A handheld meter is propped on a table by a leg that folds flat into its back. In mm, from the lower edge and centre line of the recess:
- Recess: 62 wide, 119.7 long, 4 deep, lower corners of 6 radius.
- Pivot holes: 4.8 in diameter, axis 109.5 up at floor level. They are open to the back as far as 33 from the centre line, and closed from there to 35.1.
- Beyond the axis, pockets from 19.9 to 31 each side stop the leg at 80°. A rib 1.5 high on each pocket's inner wall, 4.7 to 9.2 past the axis, is there to hold it open.
- Dimples 0.85 deep in the side walls, 11.5 up, are there to hold it shut.
- A scoop in the back, 20 wide and 11 deep, from 10.5 below the recess's lower edge to 4 above it, lets a fingertip under the foot.
- A battery door and its latch, 49 wide, from 6 to 78 up, must come off with the leg shut.
- Load: 10 N at the foot, open. 20,000 a year.

The door needs free access, so the leg becomes a frame round it, with sides 5.9 mm wide and 4 mm thick. At the hinge each side carries 5 N x 109 mm = 546 N mm, or 35 MPa. Polycarbonate stands that with room to spare, and also the fitting: each arm is sprung in by about 1.8 mm to get its moulded pivot behind the closed part of the hole. No hinge pin is needed.

Heels 9 mm long beyond the axis meet the pocket walls at 80°. Beside each arm a 3 mm pawl, cut free by a slit, clicks in behind the rib.

Near the foot, slits free a finger 1.8 mm thick in each side. Its nub reaches 0.6 mm into the dimple and should let go at about 4 N, still to be tested. The frame is injection moulded, parted through the pivots' axis. At each nub the parting steps down 1.6 mm to the nub's crest, or the nub would lock in the mould.

The part in CadQuery (millimetres):

```python
"""Stand. Turns about the x axis, which lies on the recess's floor, 109.5 above its lower edge; -z points out of the back.
The places along y in the constants are measured from a line 26.5 below that edge. Its two arms are sprung together to snap the pivots in. At the open stop its pawls click in behind the detent ribs
(1.5 N at the foot); shut, the nubs of its two fingers lie in dimples of the recess (4 N at the foot)."""

import cadquery as cq

RIB_DRAFT = 0.6
LENGTH = 186
RECESS_W = 62
RECESS_ENDS = (26.5, 146.2)
STAND_T = 4
GAP = 0.3
HINGE_Y = 136
PIVOT_D = 4.5
PIVOT_L = 4.1
STAND_R = 6
STAND_YOKE = (112, 118)
STAND_HEEL = 9
PAWL_X, PAWL_T = 20.2, 3  # a sprung pawl beside each arm
FINGER, FINGER_T, FINGER_SLIT, NUB_Y, NUB_L = (35.5, 53), 1.8, 1.2, 38, 3  # a spring finger in each leg, near the foot
NUB = [(-0.4, -3), (0.6, -1.8), (0.6, -1.4), (-0.4, -0.1)]  # its nub: x from the wall of the recess, z from its floor
DOOR_W = 49
DOOR_ENDS = (32.5, 97)


def panel(width, y0, y1, r, corners="<Y or >Y"):
    """A rectangle on the centre line, with rounded corners."""
    return (
        cq.Sketch()
        .push([(0, (y0 + y1) / 2 - HINGE_Y)])
        .rect(width, y1 - y0)
        .reset()
        .vertices(corners)
        .fillet(r)
    )


def opening(sketch):
    """A cutter through the stand, wider towards the underside."""
    return cq.Workplane("XY").placeSketch(sketch).extrude(-STAND_T, taper=-RIB_DRAFT)


side, inner = RECESS_W / 2 - GAP, DOOR_W / 2 + GAP

stand = (
    cq.Workplane("XY")
    .placeSketch(panel(2 * side, RECESS_ENDS[0] + GAP, HINGE_Y + STAND_HEEL, STAND_R - GAP, "<Y"))
    .extrude(-STAND_T, taper=RIB_DRAFT)
    .cut(opening(panel(2 * inner, DOOR_ENDS[0] - GAP, STAND_YOKE[0], 1.5)))
    .cut(opening(panel(2 * PAWL_X, STAND_YOKE[1], LENGTH, 2)))
)
stand = stand.faces("<Z").edges().fillet(0.5)

# slits beside the fingers and the pawls
x0, y0 = side - FINGER_T - FINGER_SLIT, FINGER[0] - FINGER_SLIT - HINGE_Y
x1, y1 = x0 + 2 * FINGER_T + FINGER_SLIT, FINGER[1] - HINGE_Y
finger_slit = (
    cq.Sketch()
    .polygon(
        [
            (x0, y0),
            (x1, y0),
            (x1, y0 + FINGER_SLIT),
            (x0 + FINGER_SLIT, y0 + FINGER_SLIT),
            (x0 + FINGER_SLIT, y1),
            (x0, y1),
            (x0, y0),
        ]
    )
    .vertices("<X or >X or >Y")
    .fillet(0.5)
)
pawl_slit = panel(inner - PAWL_X - PAWL_T, STAND_YOKE[1] + 1, STAND_YOKE[1] + 1 + RECESS_W, 0.6).moved(
    cq.Location(cq.Vector((inner + PAWL_X + PAWL_T) / 2, 0, 0))
)
slits = opening(finger_slit).union(opening(pawl_slit)).mirror("YZ", union=True)
stand = stand.cut(slits)

nub = (
    cq.Workplane("XZ", origin=(0, NUB_Y - HINGE_Y, 0))
    .polyline([(RECESS_W / 2 + x, z) for x, z in NUB])
    .close()
    .extrude(NUB_L / 2, both=True)
)
# knuckle and pivot, with a lead-in
pivot = (
    cq.Workplane("XZ")
    .polyline(
        [
            (inner, 0),
            (side + PIVOT_L, 0),
            (side + PIVOT_L, PIVOT_D / 2 - 0.5),
            (side + PIVOT_L - 0.5, PIVOT_D / 2),
            (inner, PIVOT_D / 2),
        ]
    )
    .close()
    .revolve(360, (0, 0, 0), (1, 0, 0))
)

result = stand.union(nub.union(pivot).mirror("YZ", union=True))
```
